Please design the tread for a driven wheel of an indoor tug. It goes on an aluminium hub whose rim is 134 mm in diameter and 40 mm wide. The rim is knurled and primed, and has two grooves, 4 mm wide and 2 mm deep, centred 10 mm to either side of the rim's middle.

The wheel must roll on 150 mm, since the axle sits 75 mm above the floor. It carries 300 N, or 390 N on a bump, and drives or brakes with up to 213 N at the floor. The tug relies on this grip on smooth, sometimes dusty floors, and the tread must never creep on its rim. The wheel also swivels under load. 400 a year.

Grip and wear on a smooth floor call for an elastomer, and the tread must not creep. TPU wears well and stays put if it is injected straight onto the primed hub. At 400 a year that justifies a mould.

The grip still falls short of the brief. 213 N under a load of 300 N takes a friction of 0.71, and TPU gives only about 0.4 on a smooth, dusty floor. There the wheel slips at 120 N, 93 N too soon, and no change to the tread's shape makes that up. Nor can another elastomer be counted on for 0.71 in dust, and at 0.4 the wheel would need a load of 533 N, where the brief gives 300 N.

The lead engineer must therefore choose before the wheel is made. Either the tug is held to 120 N a wheel on such floors, with its pull and stopping distance worked out afresh, or each wheel is loaded with 533 N, if the tug weighs enough, and the tread is checked again for that. Until then, no stopping distance on such floors may count on more than 120 N a wheel.

The tread is 8 mm thick, from the 134 mm rim to 150. It fills both grooves with rings 4 mm wide and 2 mm deep, which hold it sideways when the wheel swivels. Against turning, the bond has plenty in hand: 213 N at the floor is 238 N at the rim, spread over 16,800 mm², or 0.014 MPa.

The running face is crowned: 150 mm in the middle and 149.3 mm near the edges. This is about 1° of draft each way, so the mould parts at the crown and both halves draw off. The last 2 mm at each side slope down to 145.8 mm, so no sharp edge scrubs the floor.

The model, in FreeCAD:

```python
"""Tyre."""

import FreeCAD as App
import Part
from FreeCAD import Vector

WHEEL_D = 150
TREAD = 8
WHEEL_W = 40
TYRE_SIDE_D = WHEEL_D - 4.2


def turn(outside, bore):
    """Revolves (diameter, z) profiles about z; both run from the lower end up."""
    points = [Vector(d / 2, 0, z) for d, z in [*outside, *bore[::-1]]]
    section = Part.Face(Part.makePolygon(points + points[:1]))
    return section.revolve(Vector(0, 0, 0), Vector(0, 0, 1), 360)


HUB_D = WHEEL_D - 2 * TREAD
KEY_GROOVE, KEY_GROOVES_Z = (HUB_D - 4, 4), (-12, 8)  # the tread keys into the knurled rim: diameter, width, and places from the wheel's middle

half = WHEEL_W / 2
bore = [(HUB_D, -half)]
for z in KEY_GROOVES_Z:
    top = z + KEY_GROOVE[1]
    bore += [(HUB_D, z), (KEY_GROOVE[0], z), (KEY_GROOVE[0], top), (HUB_D, top)]
bore.append((HUB_D, half))

result = turn([(TYRE_SIDE_D, -half), (WHEEL_D - 0.7, 2 - half), (WHEEL_D, 0), (WHEEL_D - 0.7, half - 2), (TYRE_SIDE_D, half)], bore)
Part.show(result)
```
